This shaft takes torque from a hollow worm reducer to a track sprocket. Measured outward from the reducer's middle: the reducer's bore is 28 H8, 120 mm long, with an 8 mm keyway. Two 30 x 62 x 16 ball bearings start at 132 and 186 mm. A seal's inner ring, 30 mm bore and 16 mm long, follows the second. The sprocket's hub runs from 219 to 263 mm and has a 1:10 taper bore, 29.8 mm at its inner mouth, with an 8 mm keyway. An M12 screw in the shaft's end draws the hub on. The reducer hangs on the shaft and needs locating. Peak torque is 346 N m, with 5 kN sideways at 241 mm, at 50 rpm. It works outdoors; 100 a year.

The sideways pull acts 47 mm beyond the outer bearing. That is 235 N m, or 89 MPa on 30 mm, with 65 MPa of torsion on top. The load reverses every turn, so I choose 42CrMo4, turned, hardened and ground.

A 36 mm collar between the bearings gives each inner ring a shoulder. The seats are held to 30.002 to 30.015 mm. These rings turn relative to the load and would creep on a looser fit. Each seat runs into the collar with a 0.6 mm radius, because a grinding wheel can't reach into a sharp corner and the reversing load would start a crack there. The radius clears the bearings' own 1 mm corners.

At the reducer the shaft drops to 27.98 mm. The step on one side and a circlip groove on the other hold the reducer with 0.2 mm of float at each end. The key there is 100 mm long, because 346 N m puts 25 kN on it; over 92 x 3 mm that is 90 MPa.

The outer end is tapered to match the hub, with a 36 mm keyway, and stops 2 mm inside the hub's face so the screw can pull the taper tight. The M12 thread is 26 mm deep.

CAD program (CadQuery, mm):

```python
"""Drive shaft, along Z. z = 0 is the middle of the vehicle and z grows outward; the reducer's middle is at z = 224."""

import math
import cadquery as cq

INNER_Y = 315
TRACK_Y = 465
BOX = 50
FRAME_W = 2 * INNER_Y + BOX
SPROCKET_HUB_L = 44
KEY_W = 8
KEY_H = 7
KEY_DEPTH = 4
TAPER, TAPER_D, DRAW = 1 / 10, 29.8, 2  # the M12 screw, class 10.9 at 100 N m, draws the hub onto a taper that holds 430 N m without the key
DRIVE_PLATE_T = 12
FLANGE_Y = FRAME_W / 2 + DRIVE_PLATE_T
DRIVE_BEARING = (30, 62, 16)
SEAL_RING_L = 16
INNER_SEAT, OUTER_SEAT = 4, 58  # where each bearing starts, outward from FLANGE_Y
SHOULDER = OUTER_SEAT + DRIVE_BEARING[2]
TAPER_FROM, SHAFT_END = FLANGE_Y + SHOULDER + SEAL_RING_L, TRACK_Y + SPROCKET_HUB_L / 2 - DRAW
SHAFT_IN_D, SHAFT_D, SHAFT_SEAT_D, SHAFT_COLLAR_D, SHAFT_TAP = 27.98, 29.98, 30.01, 36, 26
SEAT_ROUND = 0.6  # where each bearing seat meets the collar; the bearings' own corners are 1 mm
SHAFT_CLIP, SHAFT_GROOVE = (26.6, 34, 1.5), 1.6  # DIN 471 28x1.5
LONG_KEY_L, SHORT_KEY_L = 100, 36
REDUCER_Y = 224
HOLLOW_BORE, HOLLOW_L, HOLLOW_FLOAT = 28, 120, 0.2  # the reducer rides on the drive shaft, between a step and a circlip
SHAFT_STEP, GROOVE_TO = (REDUCER_Y + way * (HOLLOW_L / 2 + HOLLOW_FLOAT) for way in (1, -1))
SHAFT_FROM = REDUCER_Y - HOLLOW_L / 2 - 5
KEY_FLOOR = HOLLOW_BORE / 2 - KEY_DEPTH
COARSE = {3: 0.5, 4: 0.7, 5: 0.8, 6: 1, 8: 1.25, 10: 1.5, 12: 1.75, 14: 2}
DRILL_CONE = 20


def tap_drill_depth(d, depth):
    return depth + 4 * COARSE[d]


def blind_tap(d, depth):
    """The room of a blind tapped hole, from z = 0 down."""
    core, floor = (d - COARSE[d]) / 2, -tap_drill_depth(d, depth)
    return (
        cq.Workplane("XZ")
        .polyline([(0, 0), (d / 2, 0), (d / 2, -depth), (core, -depth), (core, floor), (0, floor - core * math.tan(math.radians(DRILL_CONE)))])
        .close()
        .revolve(360, (0, 0, 0), (0, 1, 0))
    )


def taper_d(y):
    """The diameter of the sprocket's seat, y from the middle of the vehicle."""
    return TAPER_D - TAPER * (y - TRACK_Y + SPROCKET_HUB_L / 2)


KEYWAYS = [(REDUCER_Y, LONG_KEY_L), (TRACK_Y - DRAW / 2, SHORT_KEY_L)]  # middle, length

groove = GROOVE_TO - SHAFT_GROOVE
seat_from = FLANGE_Y + INNER_SEAT
collar_from, collar_to = seat_from + DRIVE_BEARING[2], FLANGE_Y + OUTER_SEAT

shaft = (
    cq.Workplane("XZ")
    .moveTo(0, SHAFT_FROM)
    .lineTo(SHAFT_IN_D / 2, SHAFT_FROM)
    # circlip groove
    .lineTo(SHAFT_IN_D / 2, groove)
    .lineTo(SHAFT_CLIP[0] / 2, groove)
    .lineTo(SHAFT_CLIP[0] / 2, GROOVE_TO)
    .lineTo(SHAFT_IN_D / 2, GROOVE_TO)
    # step, with its edge broken
    .lineTo(SHAFT_IN_D / 2, SHAFT_STEP)
    .lineTo(SHAFT_D / 2 - 0.3, SHAFT_STEP)
    .lineTo(SHAFT_D / 2, SHAFT_STEP + 0.3)
    # bearing seats and the collar between them
    .lineTo(SHAFT_D / 2, seat_from)
    .lineTo(SHAFT_SEAT_D / 2, seat_from)
    .lineTo(SHAFT_SEAT_D / 2, collar_from - SEAT_ROUND)
    .tangentArcPoint((SEAT_ROUND, SEAT_ROUND))
    .lineTo(SHAFT_COLLAR_D / 2, collar_from)
    .lineTo(SHAFT_COLLAR_D / 2, collar_to)
    .lineTo(SHAFT_SEAT_D / 2 + SEAT_ROUND, collar_to)
    .tangentArcPoint((-SEAT_ROUND, SEAT_ROUND))
    .lineTo(SHAFT_SEAT_D / 2, TAPER_FROM)
    # taper for the sprocket
    .lineTo(taper_d(TAPER_FROM) / 2, TAPER_FROM)
    .lineTo(taper_d(SHAFT_END) / 2, SHAFT_END)
    .lineTo(0, SHAFT_END)
    .close()
    .revolve(360, (0, 0, 0), (0, 1, 0))
    .faces("<Z or >Z")
    .edges()
    .chamfer(1)
)

for middle, length in KEYWAYS:
    keyway = cq.Workplane("YZ", origin=(KEY_FLOOR, 0, middle)).slot2D(length, KEY_W, 90).extrude(KEY_H)
    shaft = shaft.cut(keyway)

shaft = shaft.cut(blind_tap(12, SHAFT_TAP).translate((0, 0, SHAFT_END)))

result = shaft
```
